Front length of a hollow drive shaft in a robot's forearm. It carries motor torque to a wrist reducer, and two thinner shafts run inside it.

All distances from the rear length's end face, forward:
- The rear length ends in a socket of Ø26.5, 20 mm deep. A thin bearing ring, Ø23 outside, lies in its own seat behind the socket's floor, flush with it, and must be shut in by this piece.
- A 30 × 42 × 7 ball bearing sits from 18.5 to 25.5 mm. No press reaches it.
- The reducer's input has a splined socket for a Ø30 shaft: module 0.5, 58 teeth, 20° pressure angle, mouth at 330 mm, floor at 345 mm. It is entered blind.
- A Ø17 shaft turns inside at its own speed.

Torque up to 1.2 N m, 4,500 rpm, both directions. Heat moves the length slightly. 400 a year.

The torque is tiny; straightness and fits decide. I turn the shaft from C45 with a Ø22 bore, which leaves 2.5 mm round the inner shaft, and hob the spline.

At the rear a spigot of Ø26.54 is pressed into the socket with 0.04 mm of grip. It is 19.9 mm long, so the joint closes on its shoulder and the spigot stops 0.1 mm short of the bearing ring: shut in, but not squeezed.

The first 18.5 mm is Ø31 and ends in a step for the ball bearing. From there on the shaft is Ø29.98, so the bearing slides on and is bonded with no force through its balls.

The front end stands at 344 mm, 1 mm short of the socket's floor, as room for growth. Its 15 mm of teeth have a 1.2 mm chamfer down to their roots to find the socket blind, and an 8 mm neck of Ø27.6 behind them.

The model, in build123d:

```python
"""A4 front shaft."""

import math
from functools import cache
from typing import NamedTuple
from build123d import *

FOREARM = 970
LEAD_IN = 0.8


class Key(NamedTuple):
    """A parallel key, DIN 6885 A."""
    width: float
    height: float
    length: float
    sunk: float  # in the shaft
    way: float  # depth of the keyway in the hub


SMALL_KEY = Key(3, 3, 10, 1.8, 1.4)
ARM_NOSE = 390
ARM_STEP = 26
REAR_BEARING = 93
STEADY_FLOAT = 0.5
SPIGOT = 4
SPLINE_MODULE = 0.5
SPLINE_LENGTH = 15
SPLINE_NECK = 8
END_PLAY = 1
SPLINE_LEAD = 1.2
OUTER_SHAFT = (30, 22)
MIDDLE_SHAFT = (17, 11)
SPLICES = {OUTER_SHAFT: (26.5, 20, 23, 4), MIDDLE_SHAFT: (14, 14, 12, 3.5)}  # diameter and depth of the socket, and of the bearing's seat
A4_SPLICE, A5_SPLICES, SPLICE_GRIP, SPLICE_PLAY = -360, (-162, -524), 0.04, 0.1  # from A3
A6_TIP_D, A6_TIP_CONE = 7, 2  # the inner shaft's front spline passes its seal without touching the lip
REAR_BELT = 10
A5_BELT_X = 148.5  # middle of the belt, from A3; the A4 belt lies one step ahead
A4_SEAT = 240
A4_INPUT = 40
BOND_PLAY = 0.02  # under a ring that is slid on and bonded with retaining compound
CUT = Mode.SUBTRACT


def polar(r, angle):
    return r * math.cos(math.radians(angle)), r * math.sin(math.radians(angle))


def outline(points, plane=Plane.XY):
    """A face from corners (u, v); a third number rounds the corner, or chamfers it if it is negative."""
    spots, runs = [Vector(p[0], p[1]) for p in points], []
    for k, (p, spot) in enumerate(zip(points, spots)):
        size = p[2] if len(p) > 2 else 0
        a, b = (spots[k - 1] - spot).normalized(), (spots[(k + 1) % len(spots)] - spot).normalized()
        half = math.radians(a.get_angle(b)) / 2
        back = size / math.tan(half) if size > 0 else -size
        crown = spot + (a + b).normalized() * (size / math.sin(half) - size) if size > 0 else None
        runs.append((spot + a * back, crown, spot + b * back))
    edges = []
    for (start, crown, end), following in zip(runs, runs[1:] + runs[:1]):
        if (end - start).length > 1e-6:
            edges.append(Edge.make_line(start, end) if crown is None else Edge.make_three_point_arc(start, crown, end))
        if (following[0] - end).length > 1e-6:
            edges.append(Edge.make_line(end, following[0]))
    return Face(Wire(edges)).moved(plane.location)


def spin(points, plane=Plane.XY, mode=Mode.ADD):
    """Revolves the half section (radius, height) about the plane's normal."""
    revolve(outline(points, Plane(plane.origin, plane.x_dir, -plane.y_dir)), Axis(plane.origin, plane.z_dir), mode=mode)


def half_tooth(module, teeth, r, thinner):
    """Half the angle of an involute tooth of 20 degrees at radius r."""
    base = module * teeth / 2 * math.cos(math.radians(20))
    inv = lambda a: math.tan(a) - a
    return (math.pi * module / 2 - thinner) / (module * teeth) + inv(math.radians(20)) - inv(math.acos(min(base / r, 1)))


@cache
def toothed(module, teeth, backlash=0.0):
    """The section of a spur gear or spline; with backlash, of the socket that takes it."""
    pitch, clear = module * teeth / 2, 0.1 * module * bool(backlash)
    root, tip = pitch - 1.25 * module + 2 * clear, pitch + module + clear
    start = max(root, pitch * math.cos(math.radians(20)))  # under the base circle the flank is radial
    radii, edges = (root, start, start + 0.42 * (tip - start), tip), []
    for k in range(teeth):
        up, down, following = ([Vector(polar(r, 360 * n / teeth + way * math.degrees(half_tooth(module, teeth, r, -backlash)))) for r in radii] for n, way in ((k, -1), (k, 1), (k + 1, -1)))
        edges += [Edge.make_three_point_arc(*up[1:]), Edge.make_three_point_arc(up[3], polar(tip, 360 * k / teeth), down[3]), Edge.make_three_point_arc(*down[:0:-1]), Edge.make_line(down[0], following[0])]
        edges += [Edge.make_line(*flank[:2]) for flank in (up, down) if start > root]
    return Face(Wire(edges))


def spline_teeth(d):
    return round(d / SPLINE_MODULE) - 2


def key_seat(key, d, z, longer=0):
    """The room of a key on the +x side of a shaft; longer runs it out toward -z."""
    with BuildPart(mode=Mode.PRIVATE) as seat:
        with BuildSketch(Plane.YZ.offset(d / 2 - key.sunk)):
            with Locations((0, z - longer / 2)):
                SlotOverall(key.length + longer, key.width, rotation=90)
        extrude(amount=key.height)
    return seat.part


class Shaft(NamedTuple):
    """One length of a long shaft; z runs forward from its rear end or shoulder."""
    size: tuple
    rear: float  # x from A3
    front: float
    ends: tuple  # rear and front: key, spline, tip (a thinner spline), socket or spigot
    shoulders: tuple = ()  # x; between them the tube keeps its stock size

    @property
    def length(self):
        return self.rear - self.front

    @property
    def journal(self):
        return self.size[0] - BOND_PLAY

    @property
    def splines(self):
        """Diameter, start of the teeth, and start of the neck behind them."""
        places = ((0, SPLINE_LENGTH), (self.length - SPLINE_LENGTH, self.length - SPLINE_LENGTH - SPLINE_NECK))
        return [(A6_TIP_D if kind == "tip" else self.size[0], *place) for kind, place in zip(self.ends, places) if kind in ("spline", "tip")]


PULLEY_WIDTH, PULLEY_HUB = REAR_BELT + 5, 10
PULLEY_SCREW = PULLEY_WIDTH / 2 + PULLEY_HUB / 2  # from the belt's middle
A4_BELT_X, STEADY_X = A5_BELT_X - ARM_STEP, SPIGOT + STEADY_FLOAT - ARM_NOSE
A4_SHAFT = Shaft(OUTER_SHAFT, A4_BELT_X - 3.5, A4_SPLICE, ("key", "socket"), (REAR_BEARING, A4_SPLICE))
A4_FRONT_SHAFT = Shaft(OUTER_SHAFT, A4_SPLICE, A4_SEAT + A4_INPUT - SPLINE_LENGTH + END_PLAY - FOREARM, ("spigot", "spline"), (A4_SPLICE, STEADY_X + 7))
A5_SHAFT = Shaft(MIDDLE_SHAFT, A5_BELT_X - 4, A5_SPLICES[0], ("key", "spigot"))
SHAFT_KEYS = {A4_SHAFT: A4_SHAFT.rear - A4_BELT_X + PULLEY_SCREW, A5_SHAFT: A5_SHAFT.rear - A5_BELT_X + PULLEY_SCREW}  # the middles of the pulleys' keys


def spline_neck(d):
    return d - 4.5 * SPLINE_MODULE - 0.15


def shaft_end(s, k):
    """The section of the rear (0) or front (1) end from the bore outward, as radius and depth. Splines are chamfered to the roots of their teeth, so that they find their sockets."""
    kind, hole, tip = s.ends[k], s.size[1] / 2, (A6_TIP_D - BOND_PLAY) / 2
    r = s.size[0] / 2 + 0.5 if (s.rear, s.front)[k] in s.shoulders else s.journal / 2
    if kind == "tip":
        return [(hole, 0), (tip, 0, -SPLINE_LEAD), (tip, SPLINE_LENGTH + SPLINE_NECK), (r, SPLINE_LENGTH + SPLINE_NECK + A6_TIP_CONE)]
    if kind in ("key", "spline"):
        return [(hole, 0), (r, 0, -LEAD_IN if kind == "key" else -SPLINE_LEAD)]
    d, depth, seat, width = SPLICES[s.size]
    if kind == "spigot":
        return [(hole, SPLICE_PLAY - depth), ((d + SPLICE_GRIP) / 2, SPLICE_PLAY - depth, -0.5), ((d + SPLICE_GRIP) / 2, 0), (r, 0)]
    return [(hole, depth + width), ((seat + BOND_PLAY) / 2, depth + width), ((seat + BOND_PLAY) / 2, depth, -0.3), (d / 2, depth), (d / 2, 0, -0.4), (r, 0)]


def shaft_section(s):
    r, stock = s.journal / 2, s.size[0] / 2 + 0.5
    steps = [(radius, s.rear - x) for x, radii in zip(s.shoulders, ((r, stock), (stock, r))) if s.front < x < s.rear for radius in radii]
    return [*shaft_end(s, 0), *steps, *[(p[0], s.length - p[1], *p[2:]) for p in shaft_end(s, 1)[::-1]]]


def long_shaft(s):
    with BuildPart() as shaft:
        spin(shaft_section(s))
        for d, teeth, neck in s.splines:
            spin([(spline_neck(d) / 2, neck), (d, neck), (d, neck + SPLINE_NECK), (spline_neck(d) / 2, neck + SPLINE_NECK)], mode=CUT)
            gaps = Face(Wire.make_circle(d), [toothed(SPLINE_MODULE, spline_teeth(d)).outer_wire()])
            extrude(gaps.moved(Pos(0, 0, teeth)), SPLINE_LENGTH, dir=(0, 0, 1), mode=CUT)
        if s in SHAFT_KEYS:
            add(key_seat(SMALL_KEY, s.size[0], SHAFT_KEYS[s], longer=SHAFT_KEYS[s]), mode=CUT)
    return shaft.part


@cache
def make_a4_front_shaft():
    return long_shaft(A4_FRONT_SHAFT)


result = make_a4_front_shaft()
```
